- Closes the rear of a drone's cargo case, 472 wide and 366 high, and cushions the goods.
- Datum: the middle of its inner face, at the case's underside.
- Bonded to a floor and a roof, each 416 wide and 28 thick.
- Two upright aluminium bars, 25 x 6, lie against the inner face at 185 to each side and must sink into it.
- The case is slid in sideways past the drone's rear legs, 28 tubes. Their near sides stand 91 out from the datum face at height 252, and 51 out at height 366; lower down they are further away. Cable clips on them, 31 across, stand 62.7 out at height 329.
- A radar in the middle stands 77 out at height 106.
- The goods, 30 kg, lean on it with 295 N if the case is tipped on end.
- Rain, -20 to 45 °C; 3,000 a year.

Cushioning, low mass and a closed skin point to foam beads, steam-moulded to shape; sheet would need a frame and a lining. The tool gives it 3° of draft and corners of 24 radius.

The outside swells from 26 deep at the bottom to 84 at height 252, then falls back to 47 at the top. That follows the leaning legs and passes them with 7 and 4 to spare, and their upper clips with 3.4. Where the legs stand once the case is in, two grooves are 15 deeper. The sunk middle ends 155 to each side, which leaves the rib between it and each groove 8.3 wide at its crest at height 252; at 160 the crest would be only 3.3, about one bead, and might not fill. The grooves' outer sides, at 224, have the 3° of draft too: straight ones would scrape as the end leaves the tool.

The middle is sunk to 17 thick, with a band of 24 along the top and a sloping sill below, which saves foam. The goods' 295 N spread over 416 x 310 is only 2.3 kPa. That bends the sunk middle, some 310 square and held all round, with 0.287 x 0.0023 x (310 / 17)² = 0.22 MPa; expanded polypropylene of 40 g/l tears at about 0.5. On the inner face two grooves, 27 wide and 6.5 deep, take the metal bars flush, so that the end can be bonded flat to the floor and roof.

The part in CadQuery (millimetres):

```python
"""Rear case end."""

import math
import cadquery as cq

CASE_W = 472
CASE_Z = 51
CASE_TOP = 417
CASE_END = (47, 84, 303, 26)   # depth at the top, deepest and its height above the ground (the case's underside is at CASE_Z), depth at the bottom
CASE_SUNK, CASE_SILL, CASE_BAND = 17, 20, 42
HOOP_X = 185
HOOP_W = 25
HOOP_T = 6
SIDES = (1, -1)


def tan(a):
    return math.tan(math.radians(a))


def drafted(x0, x1, z0, z1, draft):
    """A bar along y, from x0 to x1 at z0, which narrows by its draft toward z1."""
    inset = abs(z1 - z0) * tan(draft)
    points = [(x0, z0), (x1, z0), (x1 - inset, z1), (x0 + inset, z1)]
    return cq.Workplane("XZ").polyline(points).close().extrude(500, both=True)


def across(points):
    """An outline in y and z, drawn out along x."""
    return cq.Workplane("YZ").polyline(points).close().extrude(300, both=True)


CASE_H = CASE_TOP - CASE_Z


def case_end_block(depth):
    profile = cq.Sketch().rect(CASE_W, CASE_H).vertices().fillet(24)
    return cq.Workplane("XY", origin=(0, CASE_H / 2, 0)).placeSketch(profile).extrude(depth, taper=3)


def case_end():
    """x across, y up from the case's underside, z outward: two cheeks, two grooves for the legs, two ribs, and a sunk middle between a sloping sill and a low band."""
    top, deepest, at, bottom = CASE_END

    def swell(less):
        return across([(-1, -1), (-1, bottom - less), (at - CASE_Z, deepest - less), (CASE_H + 1, top - less), (CASE_H + 1, -1)])

    end = case_end_block(deepest + 1).intersect(swell(0))

    for s in SIDES:
        groove = drafted(s * 200 - 40, s * 200 + 40, 100, 0, 11)
        groove = groove.intersect(drafted(-224, 224, deepest + 1, 0, 3)).cut(swell(15))
        end = end.cut(groove)

    sunk = [(CASE_SILL, bottom + 3), (CASE_SILL + 22, CASE_SUNK), (CASE_H - CASE_BAND - 8, CASE_SUNK), (CASE_H - CASE_BAND, CASE_SUNK + 7), (CASE_H + 1, CASE_SUNK + 7), (CASE_H + 1, 100), (CASE_SILL, 100)]
    end = end.cut(drafted(-155, 155, deepest + 1, CASE_SUNK - 1, 9).intersect(across(sunk)))   # leaves the ribs at least 8 wide, for the beads to fill

    hoop = across([(-9, -1), (CASE_H + 9, -1), (CASE_H - 15, HOOP_T + 0.5), (15, HOOP_T + 0.5)])
    for s in SIDES:
        end = end.cut(drafted(s * HOOP_X - HOOP_W / 2 - 1, s * HOOP_X + HOOP_W / 2 + 1, -1, HOOP_T + 1, 2).intersect(hoop))
    return end


result = case_end()
```
